Across the hold of a welded aluminium cargo boat stands a frame that holds the hull's shape and carries up to half of a 1,000 kg load. Heights are from the keel line and widths from the centreline. The bottom plate rises to a 4 mm chine strip about 825 mm out and 294 mm up; the side runs on to 913 mm at the deck's underside, 747 mm up. An 8 mm keel bar reaches 60 mm up. Four floor bearers, 40 wide and 30 deep, pass at 200 and 560 mm each side with their tops at 260 mm. Cargo needs the space above them, under a hatch 680 mm to each side. A 24 mm hose passes 60 mm to port and 180 mm up, in a grommet for a 50 mm hole. Bilge water must drain along the keel. Ten a year.

One laser-cut plate of 4 mm 5052-H32 does the work of floor, side webs and deck knees, with no joints between them.

Below 260 mm the plate is full depth, so the bearers' load goes straight down into the bottom plate. The bearers drop into open notches 40.3 mm wide and 30 mm deep, flush with the top edge. Two 80 mm holes lighten the deep part, and half-round limbers of 18 mm radius beside the keel let water through. A 50 mm hole to port takes the hose, and there is a second one to starboard.

Above the floor the middle is open for cargo. The side webs taper to 60 mm under the deck, where knees reach in to 700 mm, 20 mm short of the hatch edge, to hold up the side decks. The outline follows the plating with a 0.15 mm weld gap, and is notched round the chine strips.

The model, in FreeCAD:

```python
"""Shoulder frame. The plate is drawn with X to port and Y up; the keel line lies at Y = 590."""

import math
import FreeCAD as App
import Part
from FreeCAD import Vector

sin, cos, tan = (lambda angle, f=f: f(math.radians(angle)) for f in (math.sin, math.cos, math.tan))
X, Y, Z = Vector(1, 0, 0), Vector(0, 1, 0), Vector(0, 0, 1)
SIDES = (1, -1)  # port, starboard

SEAM = 0.15  # root gap of a weld
KEEL_Z = 590
DEADRISE = 17
BOTTOM_ROLL_Y, BOTTOM_SWEEP, BOTTOM_ROLLS = -1640, 50, [(4800, 7), (1000, 28), (700, 30)]  # rolls: (radius, angle)
CHINE_Z = 830
CHINE_T = 4
CHINE_LAP = 0.5
CHINE_ROLL_Y, CHINE_ROLLS = -420, [(12000, 9.5), (7600, -6)]
SIDE_X = 913
FLARE = 8
SIDE_ROLL_Y, SIDE_SWEEP, SIDE_ROLLS = -1810, 50, [(1200, 34), (2300, 22), (140, 18)]
DECK_Z = 1340
DECK_T = 3
UNDER_DECK = DECK_Z - DECK_T - SEAM
KEEL_T = 8
KEEL_TOP = 650
FRAME_T, FRAME_WEB, FRAME_PITCH, AFT_BULKHEAD_Y = 4, 60, 545, 80
SHOULDER_FRAME_Y = AFT_BULKHEAD_Y - 3 * FRAME_PITCH
FLOOR_Z = 850
CONDUIT_X, CONDUIT_Z, CONDUIT_D = 60, 770, 50
BEARER_X = (200, 560)
BEARER_W, BEARER_H = 40, 30


def line(a, b):
    return Part.LineSegment(a, b).toShape()


def spline(points):
    curve = Part.BSplineCurve()
    curve.interpolate(points)
    return curve.toShape()


def rounded(points, radii):
    """Lines and tangent arcs along an open run of corners."""
    edges, at = [], points[0]
    for a, b, c, r in zip(points, points[1:], points[2:], radii):
        u, v = (b - a).normalize(), (c - b).normalize()
        half_turn = u.getAngle(v) / 2
        reach = r * math.tan(half_turn)
        start, end = b - u * reach, b + v * reach
        if (start - at).Length > 1e-6:
            edges.append(line(at, start))
        if r:
            middle = b + (v - u).normalize() * (r / math.cos(half_turn) - r)
            edges.append(Part.Arc(start, middle, end).toShape())
        at = end
    if (points[-1] - at).Length > 1e-6:
        edges.append(line(at, points[-1]))
    return edges


def outline(corners):
    """A face from corners (x, y) or (x, y, fillet), at least one of them sharp."""
    points = [Vector(c[0], c[1], 0) for c in corners]
    radii = [c[2] if len(c) > 2 else 0 for c in corners]
    k = radii.index(0)
    return Part.Face(Part.Wire(rounded(points[k:] + points[:k + 1], radii[k + 1:] + radii[:k])))


def mirrored(half):
    return [*half, *((-c[0], *c[1:]) for c in reversed(half) if c[0])]


class Rolled:
    """A plate surface of flats and rolled arcs whose straight lines are all parallel.
    s runs forward along it from the first arc, inset toward the inside."""

    def __init__(self, origin, ruling, inward, rolls, flats=(12, 12)):
        ruling = Vector(ruling).normalize()
        ahead = (ruling * ruling.y - Y).normalize()
        self.origin = Vector(origin)
        self.x_dir = ahead
        self.y_dir = ruling.cross(ahead) * math.copysign(1, ruling.cross(ahead).dot(inward))
        self.runs, s, at, way = [(-6000, 6000, -6000 + 0j, 1 + 0j, 0)], 0, 0j, 1 + 0j
        for k, (radius, angle) in enumerate(rolls):
            for length, curve in ((radius * math.radians(abs(angle)), math.copysign(1 / radius, angle)), (flats[k] if k < len(rolls) - 1 else 1200, 0)):
                self.runs += [(s, length, at, way, curve)] * (length > 0)
                s += length
                at, way = self.along(s)

    def along(self, s):
        start, _, at, way, curve = next(r for r in reversed(self.runs) if r[0] <= s)
        turn = complex(math.cos(curve * (s - start)), math.sin(curve * (s - start)))
        return at + way * ((turn - 1) / (1j * curve) if curve else s - start), way * turn

    def inset(self, point):
        point = point - self.origin
        point = complex(point.dot(self.x_dir), point.dot(self.y_dir))
        _, _, at, way, curve = next((run for run, after in zip(self.runs, self.runs[1:]) if ((point - after[2]) / after[3]).real <= 0), self.runs[-1])
        local = (point - at) / way
        return 1 / curve - math.copysign(abs(local - 1j / curve), curve) if curve else local.imag

    def meet(self, inset, point, way):
        """Where the line through a point reaches this inset."""
        return point + way * solve(lambda k: self.inset(point + way * k) - inset)

    def inward(self, point):
        return Vector(*(self.inset(point + way * 0.01) - self.inset(point) for way in (X, Y, Z))).normalize()


def solve(f, k=0):
    for _ in range(8):
        k -= f(k) / (f(k + 0.1) - f(k)) * 0.1
    return k


SIDE = Rolled((SIDE_X, SIDE_ROLL_Y, DECK_Z), (-tan(FLARE), tan(SIDE_SWEEP), -1), -X, SIDE_ROLLS)
BOTTOM = Rolled((0, BOTTOM_ROLL_Y, KEEL_Z), (cos(DEADRISE), tan(BOTTOM_SWEEP), sin(DEADRISE)), Z, BOTTOM_ROLLS)
CHINE = Rolled((0, CHINE_ROLL_Y, CHINE_Z), X, Z, CHINE_ROLLS)


def hull_section(y):
    """The inside of the hull across a station, notched for keel bar and chine strips."""
    at = lambda x, z: Vector(x, y, z)
    flat = lambda p: Vector(p.x, p.z, 0)
    chine = CHINE.meet(0, at(0, CHINE_Z), Z).z
    shelf = CHINE.meet(CHINE_T + SEAM, at(0, chine), Z).z
    under_edge = CHINE.meet(0, at(600, shelf), CHINE.inward(at(600, shelf)))
    notch = BOTTOM.meet(CHINE_LAP, under_edge, X).x - SEAM  # it fits the strip's inner edge, so that one bead seals the corner
    slot = KEEL_T / 2 + SEAM
    keel = KEEL_TOP + SEAM
    bottom = [flat(BOTTOM.meet(SEAM, at(slot + (notch - slot) * k / 12, chine), Z)) for k in range(13)]
    side = [flat(SIDE.meet(SEAM, at(800, shelf + (UNDER_DECK - shelf) * k / 12), X)) for k in range(13)]
    ledge = Vector(notch, shelf, 0)
    half = [
        line(Vector(slot, keel, 0), bottom[0]),
        spline(bottom),
        line(bottom[-1], ledge),
        line(ledge, side[0]),
        spline(side),
    ]
    top = line(side[-1], Vector(-side[-1].x, side[-1].y, 0))
    other_half = [edge.mirror(Vector(0, 0, 0), X) for edge in reversed(half)]
    keel_edge = line(Vector(-slot, keel, 0), Vector(slot, keel, 0))
    return Part.Face(Part.Wire([*half, top, *other_half, keel_edge]))


def holes(d, *places):
    return [Part.makeCylinder(d / 2, FRAME_T + 2, Vector(x, y, -FRAME_T - 1)) for x, y in places]


def both_sides(x, y):
    return [(side * x, y) for side in SIDES]


def ring_frame(y, deck_x, bearers=()):
    """A floor with side webs, and knees under the side decks. Drawn on XY and FRAME_T thick toward -Z."""
    foot = min(700, BOTTOM.meet(40, Vector(500, y, FLOOR_Z), X).x)
    knee = DECK_Z - FRAME_WEB
    web = [(foot, FLOOR_Z, 8), (SIDE.meet(FRAME_WEB, Vector(800, y, knee), X).x, knee, 40)]
    room = outline(mirrored(web + [(deck_x, knee + 15, 12), (deck_x, DECK_Z)]))
    openings = [room.translated(Vector(0, 0, 1)).extrude(Vector(0, 0, -FRAME_T - 2))]
    openings += holes(36, *both_sides(40, BOTTOM.meet(0, Vector(40, y, FLOOR_Z), Z).z))  # limbers
    openings += holes(80, *both_sides(330, 780))  # lighter
    openings += holes(CONDUIT_D, *both_sides(CONDUIT_X, CONDUIT_Z))
    width = BEARER_W + 2 * SEAM
    for bearer_x in bearers:
        for x, z in both_sides(bearer_x, FLOOR_Z):
            openings.append(Part.makeBox(width, 2 * BEARER_H, FRAME_T + 2, Vector(x - width / 2, z - BEARER_H, -FRAME_T - 1)))
    plate = hull_section(y).extrude(Vector(0, 0, -FRAME_T))
    return plate.cut(openings).removeSplitter()


result = ring_frame(SHOULDER_FRAME_Y, 700, bearers=BEARER_X)
Part.show(result)
```
